A spring cylinder helps to hold up a robot's arm, and this is its body, 600 a year. At one end, our datum, it is welded to a cast head with a spigot 192.6 mm across and 9 mm long; at the other, a 24 mm thick lid with an M195 x 2 thread must finish flush at 670 mm. Inside, a piston with a plastic guide band of 192.6 mm travels between 12 and 304 mm from the datum, and springs of 186 mm push on the lid with up to 13.3 kN, which the body carries back to the head. The arm alongside leaves a radius of 120 mm about the axis, and the air is full of salt dust.

The body is a straight tube under pull, so it starts as sawn tube and not as a turned forging: 203 mm outside with a 5 mm wall, in S355, which welds well to the cast head. The 193 mm bore fits over the head's spigot and leaves 0.4 mm for the guide band. Common hot-finished tube can't keep to that, as its outside alone may be 1%, or 2 mm, off. The tube is therefore bought cold-drawn, with its bore honed to 193 H10 (+0.185 / 0). At 101.5 mm radius it stays clear of the arm.

After that, only the lid's end is machined. There the M195 x 2 thread and its runout take the last 28 mm, 4 mm more than the lid, so the lid can be screwed in until it is flush. The wall under the thread is the weakest place: 13,300 N / (π x 199 x 4) = 5 MPa. The wall is thus set by the thread and by knocks, not by the springs.

Outside it is painted after welding.

CAD program (build123d, mm):

```python
"""Balancer tube, along Z: the head's end, the datum, lies at Z = 65, and the lid's end at Z = 735."""

from build123d import *

CAN_D, CAN_WALL, CAN_FROM, CAN_TO, CAN_THREAD, LID_T = 203, 5, 65, 735, 195, 24


def half_section(profile):
    """The sketch of a round piece from points (diameter, z); a third number chamfers that corner."""
    points, corners = [Vector(p[0] / 2, 0, p[1]) for p in profile], []
    for k, p in enumerate(points):
        near = (points[k - 1], points[(k + 1) % len(points)])
        corners += [p + (q - p).normalized() * profile[k][2] for q in near] if len(profile[k]) > 2 else [p]
    return Face(Wire.make_polygon(corners))


CAN_BORE = CAN_D - 2 * CAN_WALL

start = CAN_TO - LID_T - 4
with BuildPart() as tube:
    revolve(half_section([(CAN_BORE, CAN_FROM), (CAN_D, CAN_FROM), (CAN_D, CAN_TO, 0.5), (CAN_THREAD, CAN_TO), (CAN_THREAD, start), (CAN_BORE, start)]), Axis.Z)

result = tube.part
```
